On the outside of a folding chair's legs, a short bar joins the upright to the rear leg and turns on both as the chair opens. Its two pivots are 106 mm apart, on 6.2 mm rivet shoulders, and its inner face at each pivot runs 2 mm clear of the 25 mm leg tubes. In that gap a disc spring, 16 mm across and centred on the pivot, presses on the inner face with 640 N, and needs it flat there. Folded, it passes over another rivet's head, 12 mm across and 1.7 mm high, which stands on the upright 40 mm along from the upper pivot and 14 mm to one side. It is pulled with up to 1,270 N and pushed with up to 970 N. There is 13 mm of room outward from its inner face. It is used outdoors; 400,000 a year are needed.

A flat bar would pass the neighbouring rivet head with only 0.3 mm to spare, less once everything is coated. So the middle steps outward by 3 mm, at 20°, and the step is complete about 21 mm from the pivot, before the head begins.

The step has a price: the pull no longer runs through the middle of the metal. In a strip 18 x 3 mm, 1,270 N at 3 mm of offset bends it by 141 MPa, and the pull itself adds 24. That 165 MPa suits mild steel, S235, which also forms easily. At the holes the net section sees only 37 MPa.

At this volume a progressive die pierces, trims, steps and cuts off each piece. Its needs set the rest: an inside bend radius of 3 mm, one thickness, and holes 5.75 mm from the edge. The ends are full rounds about the pivots, so no corner sweeps out as the link turns. The holes are 6.5 mm, to leave room for powder.

The model, in FreeCAD:

```python
"""Link."""

import math

import FreeCAD as App
import Part
from FreeCAD import Vector

A = 613j
B = -35 + 513j
PIVOT_HOLE = 6.5
LINK_L, LINK_W, LINK_T = abs(A - B), 18, 3
JOG_AT, JOG_H, JOG_ANGLE, JOG_R = 11, 3, 20, 3

run = JOG_H / math.tan(math.radians(JOG_ANGLE))
miter = math.tan(math.radians(JOG_ANGLE / 2))
knee = JOG_AT + (JOG_R + LINK_T) * miter
bottom = [(-LINK_W, 0), (knee, 0), (knee + run, JOG_H)]
knee = JOG_AT + JOG_R * miter
top = [(-LINK_W, LINK_T), (knee, LINK_T), (knee + run, LINK_T + JOG_H)]
profile = (
    bottom
    + [(LINK_L - x, z) for x, z in bottom[::-1]]
    + [(LINK_L - x, z) for x, z in top]
    + top[::-1]
)


def cross_edges(shape):
    """Straight edges that run across the link, along Y."""
    return [
        e
        for e in shape.Edges
        if isinstance(e.Curve, Part.Line)
        and abs(e.tangentAt(e.FirstParameter).y) > 0.999
    ]


def is_outside(edge):
    """True for an edge at the very bottom or top of the link."""
    z = edge.CenterOfMass.z
    return z < 0.001 or z > LINK_T + JOG_H - 0.001


r = LINK_W / 2
slot = Part.Wire(
    [
        Part.LineSegment(Vector(0, -r, 0), Vector(LINK_L, -r, 0)).toShape(),
        Part.Arc(
            Vector(LINK_L, -r, 0), Vector(LINK_L + r, 0, 0), Vector(LINK_L, r, 0)
        ).toShape(),
        Part.LineSegment(Vector(LINK_L, r, 0), Vector(0, r, 0)).toShape(),
        Part.Arc(Vector(0, r, 0), Vector(-r, 0, 0), Vector(0, -r, 0)).toShape(),
    ]
)
outline = Part.Face(slot).extrude(Vector(0, 0, LINK_W))
for x in (0, LINK_L):
    outline = outline.cut(Part.makeCylinder(PIVOT_HOLE / 2, LINK_W, Vector(x, 0, 0)))

points = [Vector(x, -LINK_W, z) for x, z in profile]
strip = Part.Face(Part.makePolygon(points + points[:1]))
link = strip.extrude(Vector(0, 2 * LINK_W, 0)).common(outline)

# inside of the bends, then outside
link = link.makeFillet(JOG_R, [e for e in cross_edges(link) if not is_outside(e)])
link = link.makeFillet(JOG_R + LINK_T, [e for e in cross_edges(link) if is_outside(e)])

result = link
Part.show(result)
```
